Each arm of a scraper blade swings on a shoulder pin at the front corner of the frame. This part anchors the pin. Datum: the pivot axis and the wall's outer face.
- The frame wall is 3 thick and can be cut with a round hole to suit.
- The pin has a 15.9 shank. Its shoulder must seat 2 inside the wall's outer face. Behind the shoulder come 3 of relief and 12 of M12 thread.
- The arm's bearing flange, 26 in diameter, runs 3.5 outboard of the wall face and must not rub.
- Inside the wall, a cross tube's rear face is 20 ahead of the axis. Tie into it if possible.
- Load: 1.6 kN across the pin in work and about 6 kN in a blow, acting 9 outboard of the wall.
- The part stays in the frame for good; wet surroundings.

A 3 mm wall cannot hold a pin loaded from outside, so the boss passes through it and is welded both to the wall and to the cross tube. It is turned from S235 bar, which welds readily.

The body is 40 in diameter, so its side just meets the tube 20 mm ahead of the axis. A 32 spigot goes through the wall from inside, and the step behind it stops against the wall's inner face. The spigot stands 3 proud, which leaves 0.5 to the arm's flange.

A 16 mm counterbore, 5 deep, takes the shank and puts the shoulder 2 inside the wall face. The side load then goes into the shank, and the thread takes the pull from the pin's tilting. The spigot keeps 8 mm of steel around the counterbore. Behind it are 17 mm of M12 thread, enough for the pin's relief and its 12 mm of full thread. The whole boss is 22 long.

The part in build123d (millimetres):

```python
"""Pivot boss. z = 0 is its outer face; the spigot passes through the wall from inside. The pin's shoulder sits in the counterbore, its M12 thread behind."""

from build123d import *

SHEET = 3
PIN_D = 16
BOSS_D, BOSS_SPIGOT_D, BOSS_PROUD, BOSS_L, BOSS_SEAT = 40, 32, 3, 22, 5  # its body reaches the cross tube


def outline(plane, points):
    """A polygon; a third number rounds its corner."""
    with BuildSketch(plane) as sketch:
        Polygon(*[p[:2] for p in points], align=None)
        for x, y, radius in (p for p in points if len(p) == 3):
            fillet(sketch.vertices().sort_by_distance((x, y, 0))[0], radius)
    return sketch.sketch


def half_section(points):
    """(radius, z) points, to be revolved about z."""
    return outline(Plane.XZ, points)


shoulder = -BOSS_PROUD - SHEET
with BuildPart() as part:
    revolve(half_section([(PIN_D / 2 + 0.5, 0), (BOSS_SPIGOT_D / 2 - 0.5, 0), (BOSS_SPIGOT_D / 2, -0.5), (BOSS_SPIGOT_D / 2, shoulder), (BOSS_D / 2, shoulder),
                          (BOSS_D / 2, -BOSS_L), (6, -BOSS_L), (6, -BOSS_SEAT), (PIN_D / 2, -BOSS_SEAT), (PIN_D / 2, -0.5)]))

result = part.part
```
